- Fills the gap between a drive axle's end flange and the wall of the welded box that carries it.
- Datum: the axle's centre. The flange is 90 × 90 mm, with four M8 bolts at ±34 mm both ways.
- A 30 mm shaft passes through the middle and turns. The box wall has a 36 mm slot there, open downward.
- The gap is nominally 1 mm and varies with welding, so it is measured once the axle is in place. The shim is then fitted from below, before the bolts.
- About 1.5 kN of vehicle weight passes through each flange joint.
- 500 a year, at one on each side.

The axle is already in place when the gap is known, so a closed ring could not be fitted. The shim is therefore a fork: a 36 mm slot runs from one edge to a half-round end about the axle. Pushed up from below, it straddles the shaft and leaves 3 mm all round.

The outline is the flange's own 90 mm square with 10 mm corners, so the bolts clamp it over the flange's full height on both sides of the shaft, each 27 mm wide. Between them the shim is open above the shaft and the box wall below it. Four 9 mm holes take the M8 bolts, with 11.5 mm of metal left between hole and slot.

It is laser-cut from 1 mm S235 sheet. That alone fills only the nominal gap, so the same outline is also cut from 0.5 and 0.2 mm steel sheet, and the shims are stacked to within 0.2 mm of the measured gap. One of 1 mm, one of 0.5 mm and two of 0.2 mm a side are enough for any gap up to 2 mm. They see clamping pressure and, by friction, the 1.5 kN of weight. Over the clamped sides, about 4500 mm², that is 0.3 MPa of shear, so plain steel is enough.

The model, in build123d:

```python
"""Axle shim. Origin on the axle, x up and z outward from the flange; it slides in from below."""

from build123d import *

Z = Vector(0, 0, 1)
SIDES = (-1, 1)
CLEAR = {3: 3.4, 4: 4.5, 5: 5.5, 6: 6.6, 8: 9, 10: 11, 12: 12.5}
BOX_T = 5
BOX_HALF = 292
WHEEL_D = 250
AXLE_Z = WHEEL_D / 2
AXLE_FLANGE = 90
AXLE_SLOT = 36
AXLE_HALF = 286  # to a flange's face; shims, 1 thick as drawn, fill what the welded box leaves
SHIM_T = BOX_HALF - BOX_T - AXLE_HALF  # the nominal gap; the same outline is also cut from 0.5 and 0.2 sheet, to stack to the measured one
AXLE_BOLTS = [(a * 34, AXLE_Z + b * 34) for a in SIDES for b in SIDES]
UP = (Align.CENTER, Align.CENTER, Align.MIN)


def at(point, direction=Z, x=None):
    """The place at point whose z axis has that direction."""
    return Plane(origin=Vector(point), x_dir=x, z_dir=Vector(direction)).location


def peg(d, length, points, direction=Z, mode=Mode.ADD):
    with Locations(*[at(p, direction) for p in points]):
        Cylinder(d / 2, length, align=UP, mode=mode)


def holes(d, depth, points, direction=-Z):
    peg(d, depth, points, direction, Mode.SUBTRACT)


def slot(length, width, plane, centre, angle=0):
    with BuildSketch(plane) as sketch:
        with Locations(centre):
            SlotOverall(length, width, rotation=angle)
    return sketch.sketch


def window(w, h, r, plane, centre):
    with BuildSketch(plane) as sketch:
        with Locations(centre):
            RectangleRounded(w, h, r)
    return sketch.sketch


def cut(sketch, depth):
    extrude(sketch, depth, both=True, mode=Mode.SUBTRACT)


with BuildPart() as shim:
    extrude(window(AXLE_FLANGE, AXLE_FLANGE, 10, Plane.XY, (0, 0)), SHIM_T)
    cut(slot(AXLE_FLANGE + AXLE_SLOT, AXLE_SLOT, Plane.XY, (AXLE_FLANGE / 2, 0)), SHIM_T)
    holes(CLEAR[8], SHIM_T, [(z - AXLE_Z, x) for x, z in AXLE_BOLTS], Z)

result = shim.part
```
